- It limits how far a robot's head turns, and holds the neck bearing down in its seat.
- Datum: neck axis, height 0 at the bearing's top face, 0 degrees to the front.
- Bearing: outer ring from 17 to 21 mm radius. The inner ring ends at 16.9 mm and turns.
- Screw bosses for 2.2 mm screws, level with height 0, at 25 mm radius and 90, 180 and 270 degrees.
- The head's shaft is 16.7 mm in radius. It carries a stop lug from 16 to 28.5 mm radius, 6 degrees to each side of the front, between heights 3.5 and 9.3 mm. The lug must be caught after 48 degrees each way.
- Turning posts pass at 29.9 mm radius; a turning flange lies above 9.3 mm.
- A hand can force the head with 3.6 N m.
- Quantity: 3,000 a year.

Both jobs fit one bent plate. Its flat part is a ring from 19.2 to 28.5 mm radius, which covers 1.8 mm of the bearing's outer ring, stays off the inner one and passes inside the turning posts. The front is left open because the two tabs are cut from there; the lug itself swings 1.6 mm above the flat part.

At each end of the opening a tab is bent up, with its face at 54 degrees: 48 of travel plus 6 for half the lug. The tabs are 8.5 mm high, 0.8 mm below the flange, and meet the lug over 5 mm.

The tabs are 7 mm wide, at a mean radius of 23.8 mm, so 3.6 N m gives 151 N. It acts about 5 mm above the middle of the plate. In 1.9 mm sheet the bend sees 151 × 5.05 / (7 × 1.9² / 6) = 181 MPa, about half the yield of S355. The blank is laser-cut, bent on a brake and zinc-plated.

The model, in FreeCAD:

```python
"""Stop plate. It holds the bearing down; the limiter meets its two tabs."""

import math
import FreeCAD as App
import Part
from FreeCAD import Vector

SMALL_CLEAR = 2.6
STOP_SCREW_R, STOP_SCREWS, STOP_RING, STOP_TAB, STOP_HIGH = 25, (90, 180, 270), (19.2, 28.5), (20.3, 27.3), 8.5
STOP_THICK = 1.9  # its bends have the same radius
STOP_ANGLE = 48
LIMITER = 6
HANDS = (-1, 1)


def sin(angle):
    return math.sin(math.radians(angle))


def cos(angle):
    return math.cos(math.radians(angle))


def polar(r, angle):
    return r * cos(angle), r * sin(angle)


def turned(shape, angle):
    return shape.rotated(Vector(0, 0, 0), Vector(0, 0, 1), angle)


bend = 2 * STOP_THICK
plate = Part.makeCylinder(STOP_RING[1], STOP_THICK)
plate = plate.cut(Part.makeCylinder(STOP_RING[0], STOP_THICK))
for hand in HANDS:
    gap = Part.makeBox(40, 40, STOP_THICK, Vector(0, hand * (bend - 20) - 20, 0))
    plate = plate.cut(turned(gap, hand * (STOP_ANGLE + LIMITER)))
for a in STOP_SCREWS:
    plate = plate.cut(Part.makeCylinder(SMALL_CLEAR / 2, STOP_THICK, Vector(*polar(STOP_SCREW_R, a), 0)))

tabs = []
for hand in HANDS:
    def point(y, z):
        return Vector(STOP_TAB[0], hand * y, z)

    outer = bend - bend * cos(45)
    inner = bend - STOP_THICK * cos(45)
    tab = Part.Wire([
        Part.Arc(point(bend, 0), point(outer, outer), point(0, bend)).toShape(),
        Part.LineSegment(point(0, bend), point(0, STOP_HIGH)).toShape(),
        Part.LineSegment(point(0, STOP_HIGH), point(STOP_THICK, STOP_HIGH)).toShape(),
        Part.LineSegment(point(STOP_THICK, STOP_HIGH), point(STOP_THICK, bend)).toShape(),
        Part.Arc(point(STOP_THICK, bend), point(inner, inner), point(bend, STOP_THICK)).toShape(),
        Part.LineSegment(point(bend, STOP_THICK), point(bend, 0)).toShape(),
    ])
    tab = Part.Face(tab).extrude(Vector(STOP_TAB[1] - STOP_TAB[0], 0, 0))
    tabs.append(turned(tab, hand * (STOP_ANGLE + LIMITER)))

result = plate.multiFuse(tabs).removeSplitter()
Part.show(result)
```
